A potato press has a bent cast lever that ends in a short spigot. The part wanted is the handle that goes over it, for bare, often wet hands.

Datum: the lever's collar, 26 mm across, on which the handle seats.
- Spigot: 17.7 mm across, 40 mm long, with a 1.5 mm radius at its root. A 4 mm cross hole runs through it 22 mm from the collar.
- Far end: a soft cap with a 20 mm bore is stretched over the last 27 mm.
- The whole hand must fit round it. From the collar to the cap's end, 180 mm is free.
- Load: 150 N across the far end, 163 mm from the collar.
- Washing, detergent, salt.
- 30,000 a year.

Tube gives a full handle at little mass, and its open end slides straight over the spigot. I take 6061-T6 aluminium, 22 mm outside with an 18 mm bore, 161 mm long. The 0.3 mm of play on the spigot's diameter is filled with epoxy, and a 4 mm hole through one wall takes a locking pin.

The mouth is chamfered to 20.6 mm, so the tube seats on the collar and not on the spigot's root radius.

A plain cylinder slips in a wet hand. The outside is therefore turned to a slight waist of 20.6 mm, 84 mm from the collar, and a swell of about 21.5 mm beyond it. At the waist the wall is 1.3 mm: 150 N × 79 mm / 358 mm³ = 33 MPa, far below the alloy's yield of about 275. The last 27 mm are turned to 20.4 mm, which stretches the cap and holds it. A black powder coat protects the metal and feels less cold.

The part in OpenSCAD (millimetres):

```openscad
// Grip. It seats on the lever's collar at z = 0; its mouth is chamfered to clear the spigot's root.

$fn = 96;

GRIP_D = 22;
GRIP_L = 161;
GRIP_CREASE = 62;
GRIP_WAIST = 84;
GRIP_WAIST_D = 20.6;
GRIP_SWELL = 110;
GRIP_SWELL_D = 21.4;
GRIP_BORE = 18;
GRIP_MOUTH = 20.6;
GRIP_PIN_AT = 22;
CAP_SEAT_D = 20.4;
CAP_WALL = 1.8;
CAP_L = 29;
CAP_FROM = GRIP_L + CAP_WALL - CAP_L;
GRIP_PIN_D = 4;

ARC_STEPS = 24;
eps = 0.01;

// Centre of the circle through three points.
function centre_of(a, b, c) =
    let (u = b - a, v = c - a, uu = u * u, vv = v * v)
    a + [v.y * uu - u.y * vv, u.x * vv - v.x * uu] / (2 * cross(u, v));

// Points of the arc about c from a to b, without a itself.
function arc(c, a, b) =
    let (u = a - c, v = b - c, sweep = atan2(cross(u, v), u * v))
    [for (i = [1:ARC_STEPS])
        let (t = sweep * i / ARC_STEPS)
        c + [u.x * cos(t) - u.y * sin(t), u.x * sin(t) + u.y * cos(t)]];

// The grip's waist and swell as two arcs in (r, z), from the crease to the cap.
function grip_waves() =
    let (
        crease = [GRIP_D / 2, GRIP_CREASE],
        waist = [GRIP_WAIST_D / 2, GRIP_WAIST],
        swell = [GRIP_SWELL_D / 2, GRIP_SWELL],
        middle = (waist + swell) / 2,
        cap = [CAP_SEAT_D / 2, CAP_FROM],
        waist_centre = centre_of(crease, waist, middle),
        // tangent arcs have their centres in line with the point where they meet
        n = middle - waist_centre,
        d = cap - middle,
        swell_centre = middle + n * (d * d) / (2 * (d * n))
    )
    concat([crease], arc(waist_centre, crease, middle), arc(swell_centre, middle, cap));

r = GRIP_D / 2;
seat = CAP_SEAT_D / 2;
bore = GRIP_BORE / 2;
mouth = GRIP_MOUTH / 2;

module grip() {
    difference() {
        rotate_extrude()
            polygon(concat(grip_waves(), [
                [seat, GRIP_L - 0.5],
                [seat - 0.5, GRIP_L],
                [bore, GRIP_L],
                [bore, mouth - bore],
                [mouth, 0],
                [r, 0],
            ]));

        // through the wall at -X only
        translate([-r - eps, 0, GRIP_PIN_AT])
            rotate([0, 90, 0])
                cylinder(d = GRIP_PIN_D, h = r + eps);
    }
}

grip();
```
